We need the plate between a ball-guided cross slide and the boom it carries, 20 a year.

Datum: centre of the guide block's top, X along the boom, Y along the rail. The block is 76 mm long, with a 10 mm wiper at each end, and has M6 threads, 11 mm deep, at (±26.5, ±20) and a ground datum side at x = 31.5.

The boom lies on top, with a base 36 mm wide and 5.5 mm thick. It has countersunk M5 holes at (±16, ±7), a 4 mm dowel hole at (-29, 0) and a dowel slot at (29, 0). Its two round shafts run over y = ±20, with only 4 mm beneath them. A home switch with 3.2 mm holes sits at (23.5, -31) and (23.5, -41).

At the front, x negative, the boom's carriage ends its travel against a rubber buffer 8 mm across and 4.5 mm thick. Its centre is at y = 38, 4 mm above the datum, and its free face at x = -39.5; provide its seat. There the carriage's bearings reach back over the plate to x = -12.5, from 18.6 to 36.5 mm on either side of the boom's middle, only 1.5 mm above the boom's underside.

The boom carries 1.8 kg up to 230 mm from the datum. Its direction must survive removal and refitting.

The load gives about 4 N m, or some 127 N on the boom screws, 32 mm apart. Strength is easy; alignment and headroom shape the part.

It is a 70 x 96 x 10 mm plate of 6061, milled with every hole from the top, so all positions share one set-up. An M6 head is 6 mm high. The shafts leave 4 mm, the carriage's bearings leave 1.5 mm over the front pair, and the boom's base, which reaches y = 18, covers the inner 3 mm of every head and leaves nothing. The block screws therefore sink into 11 mm bores, 6.5 mm deep, with 3.5 mm of metal under the heads.

Two pressed 4 mm dowels fix the boom's direction. Two 2.5 mm pins at (32.75, ±33) drop past the block's datum side, so the plate returns square after removal. The boom's M5 and the switch's M3 threads go right through.

The front edge, 10 mm high and reaching y = 48, gives the buffer a full flat seat.

CAD program (CadQuery, mm):

```python
"""Saddle."""

import cadquery as cq

CLEAR = {2.5: 2.7, 3: 3.4, 4: 4.5, 5: 5.5, 6: 6.6}
PIN_GRIP = 0.02  # a P7 hole is so much tighter than its m6 pin
RAIL_X = -233.5
BLOCK = [(20, 4.5), (31.5, 14), (31.5, 30)]
BLOCK_L = 76
WIPER_L = 10
BLOCK_HOLES = [(a * 26.5, b * 20) for a in (-1, 1) for b in (-1, 1)]
SADDLE = (70, BLOCK_L + 2 * WIPER_L, 10)
SADDLE_BORE, SADDLE_BORE_DEPTH = 11, 6.5
BOOM_SCREWS = [(a * 16, b * 7) for a in (-1, 1) for b in (-1, 1)]  # from the middle of the saddle
BOOM_DOWELS = [(-29, 0), (29, 0)]
DOWEL_D = 4
DOWEL_SEAT = DOWEL_D - PIN_GRIP
SADDLE_PIN_D = 2.5
SADDLE_PINS = [(BLOCK[-1][0] + SADDLE_PIN_D / 2, s * 33) for s in (-1, 1)]  # they lie against the block's datum side
SENSOR_HOLES = [(34, -5), (34, 5)]
BOOM_SENSOR_AT = (-244, -36)


def shifted(points, by):
    return [(x + by[0], y + by[1]) for x, y in points]


SADDLE_SENSOR_HOLES = shifted(SENSOR_HOLES, (BOOM_SENSOR_AT[0] - RAIL_X, BOOM_SENSOR_AT[1]))


def saddle_blank():
    return cq.Workplane("XY").box(*SADDLE, centered=(True, True, False)).edges("|Z").fillet(1)


def make_saddle():
    thick = SADDLE[2]
    return (
        saddle_blank()
        .faces(">Z")
        .workplane(origin=(0, 0, thick))
        .pushPoints(BLOCK_HOLES)
        .cboreHole(CLEAR[6], SADDLE_BORE, SADDLE_BORE_DEPTH)
        .pushPoints(BOOM_SCREWS)
        .hole(5)
        .pushPoints(BOOM_DOWELS)
        .hole(DOWEL_SEAT)
        .pushPoints(SADDLE_PINS)
        .hole(SADDLE_PIN_D - PIN_GRIP)
        .pushPoints(SADDLE_SENSOR_HOLES)
        .hole(3)
    )


result = make_saddle()
```
